- Turns a hoisting belt round at one end of a lift mast.
- The belt is 50 mm wide and 8 mm thick. Its two runs are parallel, with their outer faces 144 mm apart, and it wraps half the wheel.
- Two ball bearings, 30 x 62 x 16, sit on a fixed axle. Their outer faces are 62 mm apart, and a 36 mm collar on the axle separates their inner rings.
- Brackets stand 33 mm either side of the wheel's middle.
- A moving plate passes 110 mm from the axle.
- Each run pulls 2.9 kN normally, and 5.9 kN if a second belt has failed. Belt speed is 0.75 m/s.
- Rubber dust, no water.
- 120 a year.

The belt's runs set the diameter: 144 - 2 x 8 = 128 mm. Flanges of 144 mm keep the belt on the wheel and end level with its back, so nothing stands out beyond the belt.

The wheel is 62 mm wide, which leaves 2 mm to each bracket. Two flanges of 5.5 mm leave 51 mm for the 50 mm belt.

Both bearings press into 61.97 mm seats, 16 mm deep. A 56 mm bore between them leaves a shoulder for each outer ring and clears the axle's collar. With one belt alone, the wheel carries 2 x 5.9 = 11.8 kN, so each seat sees 5.9 kN / (62 x 16) = 6 MPa. Aluminium takes that and turns quickly.

The seats open to opposite sides, so the wheel is turned in two chuckings.

CAD program (build123d, mm):

```python
"""Idler. It turns about Z; one end face lies on z = 0, the wheel's middle on z = 31."""

from build123d import *

BREAK = 0.5
PRESS = 0.03
IDLER_D, IDLER_W, IDLER_RIM, IDLER_BEARING = 128, 62, 144, (30, 62, 16)
BELT_W = 50


def outline(points, radius=0, plane=Plane.XY):
    """A polygon with its corners rounded."""
    if sum(a[0] * b[1] - a[1] * b[0] for a, b in zip(points, points[1:] + points[:1])) < 0:
        points = points[::-1]
    with BuildSketch(plane) as sketch:
        Polygon(*points, align=None)
        if radius:
            fillet(sketch.vertices(), radius)
    return sketch.sketch


def contour(steps, side=1):
    """(r, z) along turned steps (diameter, length) from z = 0, with a lead-in on each free edge. side: 1 outside, -1 in a bore."""
    points, z = [], 0
    for k, (d, length) in enumerate(steps):
        r = d / 2
        free = [d > 0 and (j in (-1, len(steps)) or side * (d - steps[j][0]) > 0) for j in (k - 1, k + 1)]
        size = [BREAK if j in (-1, len(steps)) else min(BREAK, abs(d - steps[j][0]) * 0.3) for j in (k - 1, k + 1)]
        points += [(r - side * size[0], z), (r, z + size[0])] if free[0] else [(r, z)]
        z += length
        points += [(r, z - size[1]), (r - side * size[1], z)] if free[1] else [(r, z)]
    return points


def turned(outside, inside=()):
    """Half the section of a turned piece, to revolve about Z."""
    rim = contour(outside)
    bore = contour(inside or [(0, rim[-1][1])], -1)
    return outline(rim + bore[::-1], plane=Plane.XZ)


def idler_steps():
    _, seat, wide = IDLER_BEARING
    rim = (IDLER_W - BELT_W - 1) / 2
    return [(IDLER_RIM, rim), (IDLER_D, IDLER_W - 2 * rim), (IDLER_RIM, rim)], [(seat - PRESS, wide), (seat - 6, IDLER_W - 2 * wide), (seat - PRESS, wide)]


with BuildPart() as idler:
    revolve(turned(*idler_steps()), Axis.Z)

result = idler.part
```
